A robot's tool hangs between two forearm plates and swings on one pin, which is yours. The plates are 3 mm thick, 42 mm apart over their outer faces, and reamed to 6 mm. Two ball bearings of 6 mm bore sit in the tool's brackets, each with its middle 6 mm inside the middle of the nearer plate. Shims fill the space between each bearing and its plate, but nothing supports the inner rings from within. Squeezing the plates together would therefore push straight through the balls.

The pin must stay fixed in the right plate and keep the left plate from spreading. If the claw jams while it moves up or down, the bearings together put up to 175 N on it. It's used in dry rooms, and we need 300 a year.

The danger here is clamping, so the pin itself sets the distance. It measures 42.1 mm under the head, 0.1 mm more than the plates. The washer at the far end, held by an M3 screw in a 7 mm deep thread, seats on the pin's end. It keeps the left plate on but can't squeeze it.

At the head end the first 3 mm are 6.03 mm thick and press into the right plate's 6 mm hole, with a short taper to start them. The rest is 5.98 mm and slides through rings and left plate. The head, 10 mm wide and 1.5 mm high, stops the pressing and has a 3 mm hexagon socket.

Strength isn't critical: with all 175 N on one bearing, 175 x 6 / 21 = 50 MPa. I turn it from stainless 303, which stays clean without plating, so the two diameters keep their fits.

CAD program (CadQuery, mm):

```python
"""Wrist pin."""

import math
import cadquery as cq

PITCH = {2: 0.4, 2.5: 0.45, 3: 0.5, 4: 0.7, 5: 0.8, 6: 1}
LEAD = 0.3  # lead-in chamfer
PLAY = 0.02  # taken off a shaft that slides into its bore
PIN = 6
PIN_PRESS = 0.03
WRIST_HEAD = 10
AXLE_HEAD_H = 1.5
AXLE_TAP = 7
WRIST_PROUD = 0.1
HEX_KEY, HEX_DEPTH, HEX_DRILL, HEX_DRILL_DEPTH = 3, 2, 3.1, 2.5
SIDE_T = 3
FORE_Y = 18


def tapped(body, face, d, depth):
    """A blind thread, with its core hole three pitches deeper."""
    return (
        body.faces(face).workplane().hole(d, depth)
        .faces(face).workplane().hole(d - PITCH[d], depth + 3 * PITCH[d])
    )


def hex_socket(body, face):
    return (
        body.faces(face).workplane().hole(HEX_DRILL, HEX_DRILL_DEPTH)
        .faces(face).workplane().polygon(6, 2 * HEX_KEY / math.sqrt(3)).cutBlind(-HEX_DEPTH)
    )


def pin_head(d, height, land):
    """From the shank to the top of the head; land: the length under the head that is pressed into a plate."""
    shank, tight = (PIN - PLAY) / 2, (PIN + PIN_PRESS) / 2
    return [(shank, -land), (tight, LEAD - land), (tight, 0), (d / 2, 0), (d / 2, height)]


def axle_profile(head, length, land):
    shank = (PIN - PLAY) / 2
    return [(shank - LEAD, -length), (shank, LEAD - length), *pin_head(head, AXLE_HEAD_H, land)]


WRIST_PIN_L = 2 * (FORE_Y + SIDE_T) + WRIST_PROUD
profile = axle_profile(WRIST_HEAD, WRIST_PIN_L, SIDE_T)

tip, top = profile[0][1], profile[-1][1]
pin = (
    cq.Workplane("XZ")
    .polyline([(0, tip), *profile, (0, top)])
    .close()
    .revolve(360, (0, 0, 0), (0, 1, 0))
)
pin = hex_socket(pin, ">Z")
pin = tapped(pin, "<Z", 3, AXLE_TAP)

result = pin
```
